Design the link between a robot's turning neck and its nodding head. The origin is on the upright turning axis, at the seat's top face; x is sideways, y to the back, z up.

- The seat is 56 across, with a 25.95 spigot 1.5 high and four M3 threads on a 38 circle at 45 degrees. Cables rise through its middle.
- The nodding axis runs crosswise at z 103.5. The nodding servo's holder goes on a face at x -28, with M3 screws 34 above the axis and, as a pair 10 apart, 14 below it. A 6 mm pin pressed in on the axis centres it and carries the head's second bearing on the far side.
- The head has a 6 mm stop pin, 22 above the axis, and must stop 16 degrees each way.
- A fixed M5 screw stands at radius 35, 60 degrees forward of +x, up to z 3.5. It must stop the turning at about 50 degrees each way.
- From z 5 to 54, all this is inside a tube of radius 39.5. Above that the tube widens, and it ends at z 95.5. It is lowered over the link with the servo and the pin in place, and may be shifted sideways on the way.

A child pushes the head sideways with 50 N at z 213. We make 20 a year.

An upright wall and a level foot are all this needs, so I bend an L from one sheet. A fork with two walls would crowd the tube, and the pin already carries the second bearing.

The push decides the material. In 3 mm sheet, 40 mm wide, it bends the wall just above the fold with 50 × 207 / 60 = 173 MPa, and the foot at its first two screw holes with about 205 MPa. Soft aluminium sheet yields near there, so it is S355 steel, zinc-plated. At 40 mm width the wall's corners stay 2.6 mm inside the tube.

Both stops are slots cut by the same laser. One, about the nodding axis, is 6.4 mm wide and lets the pin travel 16 degrees each way. The other lies in a fan-shaped extension of the foot, out to radius 41 mm, below the tube's edge. The foot's 26.2 mm hole fits over the spigot and leaves the cables' way open. The hole for the pressed pin is reamed in a jig, because it sets the nodding axis.

The part in CadQuery (millimetres):

```python
"""Neck yoke. The seat's top face, z 0 in the brief, lies at z 686.5 here; x and y are the same."""

import math
import cadquery as cq

NOD_Z = 790
SHEET, BEND_R, PLATE = 3, 3, 4
CLEAR = {3: 3.4, 4: 4.5, 5: 5.5}  # ISO 273 medium
CHASSIS_Z = 40
DECK_Z = CHASSIS_Z + PLATE
POST_H = 616
POST_TOP = DECK_Z + POST_H
NECK_SPINDLE = dict(outside=[(30, -23, -20.1), (28.8, -20.1, -18.5), (30, -18.5, -4.5), (33, -4.5, 6), (46, 6, 13.5), (25.95, 13.5, 24)], bore=20, circle=38)
GEAR_W = 8
NECK_BOSS_H = 1
SERVO_FRONT = -10
SERVO_TAIL = 30
SAVER_Z = 17.5
SPIGOT_D = 6
YOKE_X, YOKE_W, YOKE_Z, YAW_STOP_R, YAW_STOP_AT, YAW_STOP = -28, 40, POST_TOP + SAVER_Z + GEAR_W + NECK_BOSS_H, 35, -60, 50
NOD_PIN_R = 22
NOD_PIN_D = 6
NOD_SLOT = 15.5


def corners(w, h, x=0, y=0):
    return [(x + a * w / 2, y + b * h / 2) for a in (1, -1) for b in (1, -1)]


def polar(r, angle):
    return r * math.cos(math.radians(angle)), r * math.sin(math.radians(angle))


def bolt_circle(d, start=45):
    return [polar(d / 2, start + 90 * k) for k in range(4)]


EAR_HOLES = corners(48, 10, (SERVO_FRONT + SERVO_TAIL) / 2)
TAIL_EARS, NOSE_EARS = EAR_HOLES[:2], EAR_HOLES[2:]
CRADLE_TAIL = [(TAIL_EARS[0][0], 0)]
CRADLE_HOLES = CRADLE_TAIL + NOSE_EARS


def arc_slot(on, r, at, half, w):
    """Outline of a round-ended slot along an arc about a plane's origin, half the angle to each side of at."""
    a, b = at - half, at + half
    inner, outer = r - w / 2, r + w / 2

    def tip(angle, way):
        (x, y), (dx, dy) = polar(r, angle), polar(w / 2, angle + way * 90)
        return x + dx, y + dy

    return (
        cq.Workplane(on)
        .moveTo(*polar(inner, a))
        .threePointArc(polar(inner, at), polar(inner, b))
        .threePointArc(tip(b, 1), polar(outer, b))
        .threePointArc(polar(outer, at), polar(outer, a))
        .threePointArc(tip(a, -1), polar(inner, a))
        .close()
    )


SEAT = cq.Plane(origin=(0, 0, YOKE_Z), xDir=(1, 0, 0), normal=(0, 0, 1))
NOD = cq.Plane(origin=(YOKE_X, 0, NOD_Z), xDir=(0, 0, 1), normal=(1, 0, 0))

wall = YOKE_X - SHEET
top = NOD_Z + 41

# bent sheet
yoke = (
    cq.Workplane("XZ")
    .polyline([(0, YOKE_Z), (wall, YOKE_Z), (wall, top), (YOKE_X, top), (YOKE_X, YOKE_Z + SHEET), (0, YOKE_Z + SHEET)])
    .close()
    .extrude(YOKE_W / 2, both=True)
)
yoke = yoke.edges("|X and >Z").fillet(8)
yoke = yoke.edges(cq.selectors.NearestToPointSelector((wall, 0, YOKE_Z))).fillet(BEND_R + SHEET)
yoke = yoke.edges(cq.selectors.NearestToPointSelector((YOKE_X, 0, YOKE_Z + SHEET))).fillet(BEND_R)

# seat and yaw stop sector
sector = (
    cq.Workplane(SEAT)
    .lineTo(*polar(YAW_STOP_R + 6, YAW_STOP_AT - YAW_STOP - 11))
    .threePointArc(polar(YAW_STOP_R + 6, YAW_STOP_AT), polar(YAW_STOP_R + 6, YAW_STOP_AT + YAW_STOP + 11))
    .close()
    .extrude(SHEET)
)
yoke = yoke.union(sector).union(cq.Workplane(SEAT).circle(24.5).extrude(SHEET))

yoke = (
    yoke
    .cut(arc_slot(SEAT, YAW_STOP_R, YAW_STOP_AT, YAW_STOP, 5.8).extrude(SHEET))
    .cut(cq.Workplane(SEAT).circle(NECK_SPINDLE["outside"][-1][0] / 2 + 0.125).extrude(SHEET))
    .cut(cq.Workplane(SEAT).pushPoints(bolt_circle(NECK_SPINDLE["circle"])).circle(CLEAR[3] / 2).extrude(SHEET))
)

yoke = (
    yoke
    .cut(arc_slot(NOD, NOD_PIN_R, 0, NOD_SLOT, NOD_PIN_D + 0.4).extrude(SHEET, both=True))  # the nod's stop pin runs in it
    .cut(cq.Workplane(NOD).circle(SPIGOT_D / 2).extrude(-4))
    .cut(cq.Workplane(NOD).pushPoints(CRADLE_HOLES).circle(CLEAR[3] / 2).extrude(-4))
)

result = yoke
```
